This part carries the circuit board of a small robot. Pupils push a controller card down into a socket at the board's front edge. Datum: x = 0 at the middle, y = 0 at the cross frame, forward negative.

- Board: 57 mm wide, y −51 to 0, lying on top. M4 screws at x ±16, y −21.5 and −5.5.
- Solder pins stand 1.4 mm below the board: three rows from x −26.5 to 19.2 at y −32.5, −30 and −27.5; one row from x −15.6 to 22.5 at y −13.5; switch and power pins near x 25, from y −38.7 to −22.
- Card socket: 56.6 mm long across the board and 6 mm deep, its middle at x 0, y −45.5.
- Legs: 3 mm plates at x ±27.5. Their toes support the underside forward to y −45. Behind y 10.5 each has a level slot for a 3 mm plate, open at the front and ending at y 30.
- It passes through a frame window 105 mm wide.
- Slides in from the front, no glue.
- 3,000 a year.

Pushing in the card is the main load, so the shelf lies on the toes almost to its front edge. The rear part of the socket then stands over both toes.

It is a 75 × 101 mm plate of laser-cut 3 mm plywood, from y −52 to 49. Two slots, 19 mm long and open at the rear, run forward to y 30 and meet the ends of the legs' slots. They are 2.9 mm wide and grip the legs without glue.

The board must lie flat, but its pins stand out below. Three overlapping or separate windows clear them: one for the three-row block, one for the single row, and one for switch and power. They cut right through, which a laser does in the same pass as the outline. The four 4.3 mm screw holes stay in solid wood, with 2.3 mm left at the closest window.

CAD program (FreeCAD, mm):

```python
"""Shelf."""

import FreeCAD as App
import Part
from FreeCAD import Vector

SHEET = 3  # basswood plywood as its batch measures, 2.7 to 3.2; slot widths follow it, lengths and holes stay
GRIP = 0.1  # every slot is this much tighter than what it takes; the kit has no glue
SLOT = SHEET - GRIP
LEAD_IN = 0.5  # chamfer on slot mouths
UPRIGHT_X = 27.5  # middle of each upright
SHELF_W = 75
SHELF_FRONT = -52
SHELF_REAR = 49
SHELF_R = 4
SHELF_LAP_Y = 30
BOARD_SCREWS, BOARD_HOLE = [(x, y) for x in (-16, 16) for y in (-21.5, -5.5)], 4.3
PITCH = 2.54
BANK_X, BANK_Y = -26.5, -30  # first pin of the supply row; ground lies before it, signals behind
PORT_X, PORT_Y = -15.6, -13.5  # first pin of the port row
PORTS = "P13 P14 P15 P16 +3V3 GND P2 GND P8 P12 +3V3 GND P19 P20 +3V3 GND".split()
POWER_AT = (24.7, -23.3)
POWER_PITCH = 2.5
SWITCH_AT = (25, -34)
SWITCH_PITCH = 4.7
TAIL_ROOM = 2  # the shelf is cut away this far from the middles of the soldered pins, but only 1.5 behind the three rows, next to the screw holes, and 1.7 on the inner side of the power pins


def mirrored(half):
    return [*half, *[(-x, y) for x, y in reversed(half)]]


def patch(x0, x1, y0, y1, radius):
    box = Part.makeBox(x1 - x0, y1 - y0, SHEET, Vector(x0, y0, 0))
    return box.makeFillet(radius, [e for e in box.Edges if e.BoundBox.ZLength > SHEET / 2])


def holes(diameter, *places):
    return [Part.makeCylinder(diameter / 2, SHEET, Vector(x, y, 0)) for x, y in places]


def halving(mouth, depth, angle):
    """An open slot for a crossing plate, from 'mouth' on the edge toward 'angle'."""
    half = SLOT / 2
    corners = mirrored([(half + LEAD_IN, -1), (half + LEAD_IN, 0), (half, LEAD_IN), (half, depth)])
    points = [Vector(x, y, 0) for x, y in corners]
    slot = Part.Face(Part.makePolygon(points + points[:1])).extrude(Vector(0, 0, SHEET))
    slot.rotate(Vector(0, 0, 0), Vector(0, 0, 1), angle - 90)
    slot.translate(Vector(*mouth, 0))
    return slot


shelf = patch(-SHELF_W / 2, SHELF_W / 2, SHELF_FRONT, SHELF_REAR, SHELF_R)
cutouts = [halving((x, SHELF_REAR), SHELF_REAR - SHELF_LAP_Y, -90) for x in (-UPRIGHT_X, UPRIGHT_X)]
cutouts += holes(BOARD_HOLE, *BOARD_SCREWS)
cutouts += [
    patch(BANK_X - TAIL_ROOM, SWITCH_AT[0], BANK_Y - PITCH - TAIL_ROOM, BANK_Y + PITCH + 1.5, 1),
    patch(PORT_X - TAIL_ROOM, PORT_X + PITCH * (len(PORTS) - 1) + TAIL_ROOM, PORT_Y - TAIL_ROOM, PORT_Y + TAIL_ROOM, 1),
    patch(SWITCH_AT[0] - TAIL_ROOM, SWITCH_AT[0] + TAIL_ROOM, SWITCH_AT[1] - SWITCH_PITCH - TAIL_ROOM,
          POWER_AT[1] + POWER_PITCH / 2 + TAIL_ROOM, 1),
]
for cutout in cutouts:
    shelf = shelf.cut(cutout)

result = shelf
Part.show(result)
```
